The rotor of an aquarium pump runs flooded in salt water, and its neodymium ring magnet must never get wet. This part closes it in. Positions count along the shaft from the motor's middle.

- Shaft: ceramic, 4 mm.
- Magnet: 11.2 mm outside, 5.6 mm bore, from −22 to +2, with a notch 2 mm wide and 1 mm deep across its + end.
- A PP core is already on the shaft: a 5.6 mm sleeve through the magnet to +20, and a 9 mm flange from −22.9 to −22. It drives the shaft.
- Bushing faces of 7 mm diameter stand at −24 and +24; total end float is to be about 0.6 mm.
- The bore round the magnet narrows to 13.5 mm. From +5 to +6.2 a baffle narrows it to 10.8 mm; only the rotor's + end may pass.
- Jam torque: 0.1 N m.
- 30,000 a year.

Water creeping along the shaft is the danger, so the cover must become one piece with the core. I mould it over shaft, core and magnet in PP, which fuses to the core's PP at both ends.

The wall over the magnet is 0.8 mm, giving a 12.8 mm body and 0.35 mm of running clearance a side at the tightest. Beyond the magnet's + end lies 1.2 mm of plastic, then a 7.4 mm neck. The neck passes the baffle and the body doesn't, so the rotor can't be fitted backwards.

The ends stand at ±23.7 mm, which leaves 0.6 mm of float, and run on the bushings' faces. Melt fills the magnet's notch and forms a key. In a jam each half carries 100 / (2 x 4.2) = 12 N on 5.6 mm², about 2 MPa in shear.

CAD program (CadQuery, mm):

```python
"""Rotor sheath. The second shot fuses to the core at both ends, so water on the shaft has no way to the magnet; its ends run against the motor bushings."""

import cadquery as cq

SEAT_FROM = 24
SHEETS = 48
SHEET = 0.5
STACK_FROM = -22
STACK = SHEETS * SHEET
SHAFT_D, SLEEVE_ON_SHAFT, MAGNET_R, ROTOR_R, END_FLOAT = 4, 0.8, 5.6, 6.4, 0.6
CORE_R, CORE_FLAT_AT, CORE_FLAT_L, MAGNET_NOTCH = 4.5, 12, 14, (2, 1)
BUSH_R = 3.5


def turned(*points):
    """A half section of (r, z) points, revolved about z."""
    return cq.Workplane("XZ").polyline(points).close().revolve(360, (0, 0), (0, 1))


shaft = cq.Workplane("XY").circle(SHAFT_D / 2).extrude(SEAT_FROM, both=True)

# The first shot on the shaft: a sleeve that lines the magnet's bore, and a flange that it seats on.
back = STACK_FROM - SLEEVE_ON_SHAFT
sleeve_r = SHAFT_D / 2 + SLEEVE_ON_SHAFT
sleeve_end = CORE_FLAT_AT + CORE_FLAT_L / 2 + 1
core = turned(
    (0, back - 0.1),
    (CORE_R, back),
    (CORE_R, STACK_FROM),
    (sleeve_r, STACK_FROM),
    (sleeve_r, sleeve_end),
    (0, sleeve_end),
)

magnet = (
    cq.Workplane("XY", origin=(0, 0, STACK_FROM))
    .circle(MAGNET_R)
    .extrude(STACK)
    # the magnet drives the sheath by this notch
    .cut(
        cq.Workplane("XY", origin=(0, 0, STACK_FROM + STACK))
        .box(2 * ROTOR_R, MAGNET_NOTCH[0], 2 * MAGNET_NOTCH[1])
    )
)

end, shoulder, neck = SEAT_FROM - END_FLOAT / 2, STACK_FROM + STACK + 1.2, BUSH_R + 0.2
sheath = turned(
    (0, -end),
    (BUSH_R, -end),
    (ROTOR_R, 0.1 - end),
    (ROTOR_R, shoulder),
    (neck, shoulder + 0.2),
    (neck, end - 0.1),
    (BUSH_R, end),
    (0, end),
)

result = sheath.cut(magnet).cut(core).cut(shaft)
```
